A jaw's air cylinder pushes on an upright lug; this block ties that lug to the jaw's carriage. Measure outward from the lug's flat face, back from the carriage's centre line, and down from the underside of the plate that the block is bolted against.

Two M10 screws pass up through the block, at 16 and 78 mm outward, both 41 mm back. The lug is welded to the block's end. Space is free from 8 to 57 mm back: an arm member ends in front, and the cylinder's body stands behind when the jaw opens.

The rod pushes the lug away from the block with 1,870 N, 95 mm back. Its height is 55 mm down on the right jaw and 17 mm up on the left. If a jaw is blocked, its rack adds 1,870 N the same way, 125 mm back and up to 37 mm down. One design should serve both. Ten a year.

The pull is well off the block's middle, so bending sets the section. On the right jaw it acts 60 mm to the side and 45 mm below: 112 and 84 N m. A 40 × 20 section gives 21 + 32 MPa, and 2 MPa of direct pull, so 55 MPa at the welded end in every grip. A blocked jaw about doubles that, still under a third of S355's yield.

The 40 mm width sits from 15 to 55 mm back, which leaves 2 mm to the cylinder's body and 7 to the arm.

It is a length of flat bar, sawn to 89 mm and drilled; nothing else needs machining. The two 11 mm holes lie 6 mm behind the bar's centreline, at 16 and 78 mm from the lug. Turned upside down, the same piece fits the left jaw, as both faces are flat and the holes go through.

The part in build123d (millimetres):

```python
"""Lug foot, as it lies on the right jaw.

x runs outward from the lug's flat face, y back from the bar's centreline, which is 35 mm behind the carriage's,
and z up from the bar's lower face; the plate lies on the upper one, at z = 20.
"""

from build123d import *

CLEAR = {4: 4.5, 5: 5.5, 6: 6.6, 8: 9, 10: 11}
RAIL_Y = 95
CARRIAGE_X = 78
CARRIAGE_HOLES = [(x, y) for y in (-41, 41) for x in (-31, 31)]
LUG_X = 16
LUG_T = 15
LUG_FOOT_W, LUG_FOOT_T, LUG_FOOT_Y, LUG_FOOT_END = 40, 20, 110, 120


def holes(d, points):
    with Locations(*points):
        Circle(d / 2, mode=Mode.SUBTRACT)


LUG_FOOT_HOLES = [(CARRIAGE_X + x - LUG_X - LUG_T, RAIL_Y + y - LUG_FOOT_Y - LUG_FOOT_W / 2) for x, y in CARRIAGE_HOLES[2:]]
LUG_FOOT_L = LUG_FOOT_END - LUG_X - LUG_T

with BuildPart() as foot:
    with BuildSketch():
        Rectangle(LUG_FOOT_L, LUG_FOOT_W, align=(Align.MIN, Align.CENTER))
        holes(CLEAR[10], LUG_FOOT_HOLES)
    extrude(amount=LUG_FOOT_T)

result = foot.part
```
